Road wheels and return rollers of a tracked robot turn with their axles, and this hub carries such an axle in two sealed 6001 bearings (12 by 28 by 8 mm). The bearings' inner rings are clamped against an axle shoulder 34 mm long, so they measure 50 mm over all; wheel discs with a 64 mm recess turn round both ends. The hub is held in a 32.2 mm hole in a steel plate 5 or 6 mm thick, near its middle, takes up to 415 N across the axle, runs in mud and water, and is needed 960 times a year.

The hub is a plain tube that has to be joined to a steel plate, so I turn it from S235 tube and weld it in. It is 32 mm across and 50 mm long, as long as the bearing pair, and lies well inside the discs' recesses.

Welding pulls a thin tube out of round, so the two bearing seats are bored afterwards. They measure 27.99 mm, a light press fit on the bearings, and leave a 2 mm wall. Between them the bore is 26 mm, which makes a shoulder for each bearing.

The seats are 8.15 mm deep, not 8. The shoulders are thus 33.7 mm apart, while the axle holds the inner rings at 34. When the wheel's screws are tightened they clamp only the inner rings, and the balls aren't squeezed between the two. All end edges have 0.5 mm chamfers to lead the bearings in.

CAD program (CadQuery, mm):

```python
"""Wheel hub. Its bearing seats are bored once it is welded in."""

import cadquery as cq

EDGE = 0.5
SEAT_PRESS = 0.01
WHEEL_BEARING = (12, 28, 8)  # 6001
HUB_D, HUB_L, HUB_BORE = 32, 50, 26
HUB_SEAT_L = WHEEL_BEARING[2] + 0.15  # so that the screws clamp the inner rings only, and never the balls
HUB_SEAT = WHEEL_BEARING[1] - SEAT_PRESS

hub = (
    cq.Workplane("XY")
    .circle(HUB_D / 2)
    .circle(HUB_BORE / 2)
    .extrude(HUB_L / 2, both=True)
)
seat = cq.Workplane("XY", origin=(0, 0, HUB_L / 2)).circle(HUB_SEAT / 2).extrude(-HUB_SEAT_L)
hub = hub.cut(seat).cut(seat.mirror("XY"))
hub = hub.faces("<Z or >Z").edges().chamfer(EDGE)

result = hub
```
